A standard servo, head down, works the bait latches of a boat through its tunnel roof, and this part holds the servo and keeps water from coming up round the spindle. With the spindle's axis and the roof's upper face as datum, the servo's case is 20 mm wide, reaches 10 mm to port and 30 mm to starboard, and starts 11 mm up; its lugs lie 20 mm up, with screw holes 5 mm fore and aft of the axis at 14 mm to port and 34 mm to starboard. The spindle is 7.95 mm thick and turns 21 degrees each way with up to 0.6 N m, and four 2.9 mm screws go down through this part and the roof, 15.5 mm ahead and 24 mm aft of the axis and 23.5 mm to each side, with sealing washers under their heads. The part is bedded on the roof in elastic sealant; 150 a year.

The part must seal a spindle and hold a servo in line with it, so one piece does both. PA12 powder printing suits the volume and makes a base tough enough for tapping screws.

The base is a 49 x 68 x 4 mm plate that spreads the four roof screws around the spindle. Two posts, 18 x 7.2 mm, rise to the lugs and leave 0.4 mm at each end of the case. The peak torque puts 0.6 / 0.048 = 12.5 N on each post, which over 16 mm gives only about 0.5 MPa at its foot. Pilots of 2.3 mm, 9 mm deep, take the servo's screws.

From below, a recess 10.4 mm across and 2 mm deep holds a 7.5 x 1.5 O-ring between plate and roof. The gap to the spindle is 1.22 mm, so the ring is squeezed by 18%: enough to seal a slow, small turn without much friction. The ring closes only the way up the spindle; the sealant under the plate closes the joint with the roof, and must stay out of the recess.

The model, in build123d:

```python
"""Servo mount, in the boat's coordinates: the bow points to -x and port is -y.

The spindle's axis stands at x = 158, y = 0, and the roof's upper face lies at z = 141.
"""

from build123d import *

SIDES = (-1, 1)  # port, starboard
UP = (Align.CENTER, Align.CENTER, Align.MIN)
WALL = 2.0  # thickness of the tunnel roof
ROOF_Z = 139  # underside of the tunnel roof
PILOT = 2.3
CLEAR_M3 = 3.4
SPINDLE_X = 158
MOUNT_SCREWS = [(x, s * 23.5) for x in (142.5, 182) for s in SIDES]
SERVO_EAR_Z = 161
SERVO_SCREWS = [(SPINDLE_X + a, y) for a in (-5, 5) for y in (-14, 34)]  # the standard servo's 48 x 10 pattern


def block(x, y, z, mode=Mode.ADD):
    """Feature: a box between two values on each axis."""
    with Locations((sum(x) / 2, sum(y) / 2, sum(z) / 2)):
        Box(abs(x[1] - x[0]), abs(y[1] - y[0]), abs(z[1] - z[0]), mode=mode)


def posts(points, d, z, mode=Mode.ADD):
    """Feature: upright cylinders between two heights."""
    with Locations(*[(x, y, min(z)) for x, y in points]):
        Cylinder(d / 2, abs(z[1] - z[0]), align=UP, mode=mode)


def holes(points, d, z):
    """Feature: upright holes between two heights."""
    posts(points, d, z, Mode.SUBTRACT)


floor = ROOF_Z + WALL
with BuildPart() as mount:
    with BuildSketch(Plane.XY.offset(floor)):
        with Locations((162, 5)):
            RectangleRounded(49, 68, 4)
    extrude(amount=4)
    for y in {y for _, y in SERVO_SCREWS}:
        block((SPINDLE_X - 9, SPINDLE_X + 9), (y - 3.6, y + 3.6), (floor, SERVO_EAR_Z))
    holes(SERVO_SCREWS, PILOT, (SERVO_EAR_Z - 9, SERVO_EAR_Z))
    holes(MOUNT_SCREWS, CLEAR_M3, (floor, floor + 4))
    holes([(SPINDLE_X, 0)], 8.3, (floor, floor + 4))
    holes([(SPINDLE_X, 0)], 10.4, (floor, floor + 2))  # gland of a 7.5 x 1.5 O-ring

result = mount.part
```
